Between a robot's forearm and its gripper, the wrist turns with the roll servo and carries the tilt servo. Take the forearm's round end face, 37 mm across, as datum. The roll servo's 16 mm horn stands 0.6 mm ahead of it, with two screws 6 mm from the axis and a centre screw driven from the front. The tilt axis crosses 30 mm ahead. Its servo has a 22.8 × 12.2 mm case, ear screws 27.8 mm apart, its output 6.1 mm from the front end, and a horn face 15 mm above the ears' underside. That face meets a 6 mm thick gripper tongue, of 9 mm radius with a heel corner at 9.7 mm, 1.5 mm left of the roll axis. The gripper's plate sweeps 14.5 mm from the tilt axis. A separate cheek with a pin closes the right side from 5 mm out. Tilt torque reaches 0.2 N·m. Five a year.

The gripper's tongue has to go in sideways, so this part is half a fork: a foot and the left cheek. The right cheek is screwed on afterwards, into two holes in the foot's side.

I print it in PLA with the 36 mm disc on the bed and a support in the servo's window. The disc seats flat on the roll horn. A 4.6 mm bore through the foot lets a screwdriver reach the horn's centre screw.

The servo's ears lie on the outer left face, 14 mm from the axis, which puts its horn exactly at the tongue. The cheek is 7.5 mm thick, so the ear screws have 5.5 mm of hold. Its nose has an 11 mm radius, inside the gripper plate's sweep. The fork's floor is 11 mm behind the tilt axis, 1.3 mm clear of the tongue's heel as it swings past.

Beside the window two strips remain, each 4.65 × 7.5 mm. At 0.2 N·m the ear screws, 27.8 mm apart, push sideways with 7.2 N each. The strips share the upper push, 3.6 N each, and bend over the 17.35 mm from the fork's floor to the window's front end. If the nose holds them stiffly, each end takes 31 N·mm. At the window's front corners the round nose leaves only 2 mm, so there it falls on 5.1 mm³: 6.1 MPa. Push and pull add 0.4 MPa at most. If the nose gives, the load moves to the floor, with up to 62 N·mm on 27 mm³, or 2.3 MPa. The worst, 6.5 MPa, is under a third of the 20 MPa or so that printed PLA holds across its layers.

The model, in FreeCAD:

```python
"""Wrist."""

import math
import FreeCAD as App
import Part
from FreeCAD import Vector

SLIP = 0.25  # a side, round a bought part in a printed pocket
EDGE = 0.6  # chamfer on outer edges and lead-ins
SMALL_PILOT = 1.7
SMALL_SCREW_L = 8  # tapping screws 2.2 through the servo's ears


class MICRO:
    length, width, axis = 22.8, 12.2, 6.1
    ear_t, hole_x, hole_y = 2.5, 27.8, (0,)
    horn_top, horn_r, horn_holes, horn_turn, access = 15, 6, 2, 0, 4.6


WRIST_L, WRIST_GAP, WRIST_DISC_R, WRIST_DISC_Z = 30, 0.6, 18, 5
WRIST_W, WRIST_NOSE = 28, 11
CHEEK_Y, FORK_Y = 5, -6.5  # inner faces of the fork
CHEEK_SCREWS = [(-6, 12), (6, 12)]
TONGUE_Y = -WRIST_W / 2 - MICRO.ear_t + MICRO.horn_top  # the tongue's face on the tilt horn
TILT_Y = TONGUE_Y - MICRO.horn_top
X, Y, Z = Vector(1, 0, 0), Vector(0, 1, 0), Vector(0, 0, 1)


def polar(r, degrees):
    return r * math.cos(math.radians(degrees)), r * math.sin(math.radians(degrees))


def servo_middle(servo):
    return servo.axis - servo.length / 2


def ear_holes(servo):
    return [(servo_middle(servo) + s * servo.hole_x / 2, y) for s in (-1, 1) for y in servo.hole_y]


def horn_holes(servo):
    return [polar(servo.horn_r, servo.horn_turn + k * 360 / servo.horn_holes) for k in range(servo.horn_holes)]


def servo_window(servo, depth):
    """The opening for the tilt servo's case, about the output's axis."""
    length, width = servo.length + 2 * SLIP, servo.width + 2 * SLIP
    corner = Vector(-width / 2, TILT_Y, WRIST_L + servo_middle(servo) - length / 2)
    return Part.makeBox(width, depth, length, corner)


def wrist_outline(foot, y):
    right, left = Vector(WRIST_NOSE, y, WRIST_L), Vector(-WRIST_NOSE, y, WRIST_L)
    nose = Part.Arc(right, Vector(0, y, WRIST_L + WRIST_NOSE), left).toShape()
    sides = Part.makePolygon([left, Vector(-WRIST_NOSE, y, foot), Vector(WRIST_NOSE, y, foot), right])
    return Part.Face(Part.Wire([nose] + sides.Edges))


disc = Part.makeCylinder(WRIST_DISC_R, WRIST_DISC_Z - WRIST_GAP, Vector(0, 0, WRIST_GAP))
disc = disc.makeChamfer(EDGE, [e for e in disc.Edges if e.BoundBox.ZMax < WRIST_GAP + 0.1])
body = wrist_outline(WRIST_DISC_Z, CHEEK_Y).extrude(Y * -(CHEEK_Y + WRIST_W / 2))
wrist = disc.fuse(body).removeSplitter()

# the fork's gap
wrist = wrist.cut(Part.makeBox(3 * WRIST_NOSE, WRIST_W, 3 * WRIST_NOSE,
                               Vector(-1.5 * WRIST_NOSE, FORK_Y, WRIST_L - WRIST_NOSE)))
wrist = wrist.cut(servo_window(MICRO, MICRO.ear_t + WRIST_W / 2 + FORK_Y))

holes = [Part.makeCylinder(SMALL_PILOT / 2, SMALL_SCREW_L + 1, Vector(y, TILT_Y, WRIST_L + x), Y)
         for x, y in ear_holes(MICRO)]
holes += [Part.makeCylinder(SMALL_PILOT / 2, 7, Vector(x, CHEEK_Y, z), -Y) for x, z in CHEEK_SCREWS]
holes.append(Part.makeCylinder(MICRO.access / 2, WRIST_L - WRIST_NOSE))
holes += [Part.makeCylinder(SMALL_PILOT / 2, 7, Vector(x, y, 0)) for x, y in horn_holes(MICRO)]
for hole in holes:
    wrist = wrist.cut(hole)

result = wrist.removeSplitter()
Part.show(result)
```
